Four folding rotor arms of an aircraft pivot between two plates. This is the upper one. The datum is its middle, x across, y along.

- Pivot pins, 12.97 mm, at (±36, ±50). Each pushes inward with 600 N.
- Two posts below: M4 threads at (±49.5, ±7), 5 mm dowels at (±49.5, 0).
- Two gear motors on top, 32 mm wide, 2.4 N m. One has its 10 mm boss at (4, 87.8) and M3 threads at x -5 and 13, y 79.8 and 112.8. The other is turned half round.
- Pinions run 1.5 mm below the plate.
- Four 4 mm stop pins at (±24.6, ±25.5), up to 240 N each.
- Four 6 mm cables pass at (±13, ±4).
- It passes frame slots 110.2 mm wide, which leave 3.14 mm above the posts.
- Open to rain; 60 a year.

Everything lies in one plane, so this is a flat plate. I laser-cut 3.04 mm 7075 sheet, which passes the frame slots. A pivot pin bears on its hole with 600 / (13 x 3.04) = 15 MPa, far below what the alloy takes.

The laser gives the outline, but the fits need more. The pivot, dowel and stop holes are drilled and reamed in a jig, and the dowels then line the plate up with its partner.

Bare 7075 pits in rain, soonest round steel pins, so the plate is anodised and sealed, about 0.01 mm thick: after the laser and the countersinks, but before the reaming, so that the coat doesn't tighten the fits. About half the coat grows outward, which makes the plate 3.05 mm thick, and the frame slots leave 3.14 mm. Reaming bares the holes again, so the pivot pins, dowels and stop pins all go in greased.

The body is 110 x 128 mm. Two tongues, 32 mm wide, reach out under the gear motors. Their screws are countersunk from below, because the pinions pass so close.

A window 76 x 34 mm in the middle lets the cables through and saves mass.

The part in build123d (millimetres):

```python
"""Upper clevis. It is anodised before its pivot, dowel and stop holes are reamed."""

import math
from build123d import *

SIDES = (1, -1)  # port, starboard
CLEAR = {2: 2.4, 2.2: 2.5, 2.5: 2.9, 3: 3.4, 4: 4.5, 6: 6.6}  # clearance holes
POST_X = 56
PIVOT_X = 36
PIVOT_OFF = 50
ARM_SWING = 50
CLEVIS_PLATE = 3.04
CLEVIS_HALF = 55
CLEVIS_REACH = 64
CLEVIS_HOLE = 13
POST_SCREWS = [(-6.5, 7), (-6.5, -7)]
DOWEL, DOWEL_X = (5, 10), POST_SCREWS[0][0]  # one in each end of each post, in one reamed hole: they line up the two plates' pivot holes
MODULE = 1.5
GEAR_TEETH = 48
PINION_TEETH = 18
STOP_RADIUS = 27
STOP_PIN = 4
PINION_X = 4
PINION_Y = PIVOT_OFF + math.sqrt((MODULE * (GEAR_TEETH + PINION_TEETH) / 2) ** 2 - (PIVOT_X - PINION_X) ** 2)
WORM_BOX = (46, 32, 25)
WORM_HOLES = [(x, y) for x in (8, -25) for y in (9, -9)]


def polar(radius, angle):
    return radius * math.cos(math.radians(angle)), radius * math.sin(math.radians(angle))


def corners_of(width, length, y=0):
    return [(s * width / 2, y + t * length / 2) for s in SIDES for t in SIDES]


def mirrored(*points):
    return [(side * x, y) for x, y in points for side in SIDES]


OVER = Rot(180, 0, 0)
STOP_PINS = [(side * (PIVOT_X - polar(STOP_RADIUS, ARM_SWING / 2)[1]), PIVOT_OFF - polar(STOP_RADIUS, ARM_SWING / 2)[0]) for side in SIDES]


def pierce(d, *points):
    with Locations(*points):
        Circle(d / 2, mode=Mode.SUBTRACT)


def slots(width, height, *points, radius=0):
    with Locations(*points):
        if radius:
            RectangleRounded(width, height, radius, mode=Mode.SUBTRACT)
        else:
            Rectangle(width, height, mode=Mode.SUBTRACT)


SUNK_HEADS = {3: 6.72, 4: 8.96}  # ISO 10642
WORM_SCREWS, STOP_HOLE = [(PINION_X + y, PINION_Y - x) for x, y in WORM_HOLES], STOP_PIN - 0.03
DOWELS = mirrored((POST_X + DOWEL_X, 0))
DOWEL_HOLE = DOWEL[0] + 0.02
upper = True

with BuildPart() as plate:
    with BuildSketch() as flat:
        RectangleRounded(2 * CLEVIS_HALF, 2 * CLEVIS_REACH, 14)
        if upper:
            with PolarLocations(0, 2):
                with Locations((PINION_X, PINION_Y)):
                    RectangleRounded(WORM_BOX[1], 66, 6)
        pierce(CLEVIS_HOLE, *corners_of(2 * PIVOT_X, 2 * PIVOT_OFF))
        pierce(CLEAR[4], *mirrored(*((POST_X + x, y) for x, y in POST_SCREWS)))
        pierce(DOWEL_HOLE, *DOWELS)
        if upper:
            slots(76, 34, (0, 0), radius=12)
            with PolarLocations(0, 2):
                pierce(STOP_HOLE, *STOP_PINS)
                pierce(11, (PINION_X, PINION_Y))
                pierce(CLEAR[3], *WORM_SCREWS)
        else:
            slots(78, 66, (0, 0), radius=20)
    extrude(amount=CLEVIS_PLATE)
    if upper:
        with PolarLocations(0, 2):
            with Locations(*(Pos(x, y) * OVER for x, y in WORM_SCREWS)):
                CounterSinkHole(CLEAR[3] / 2, SUNK_HEADS[3] / 2, CLEVIS_PLATE, 90)

result = plate.part
```
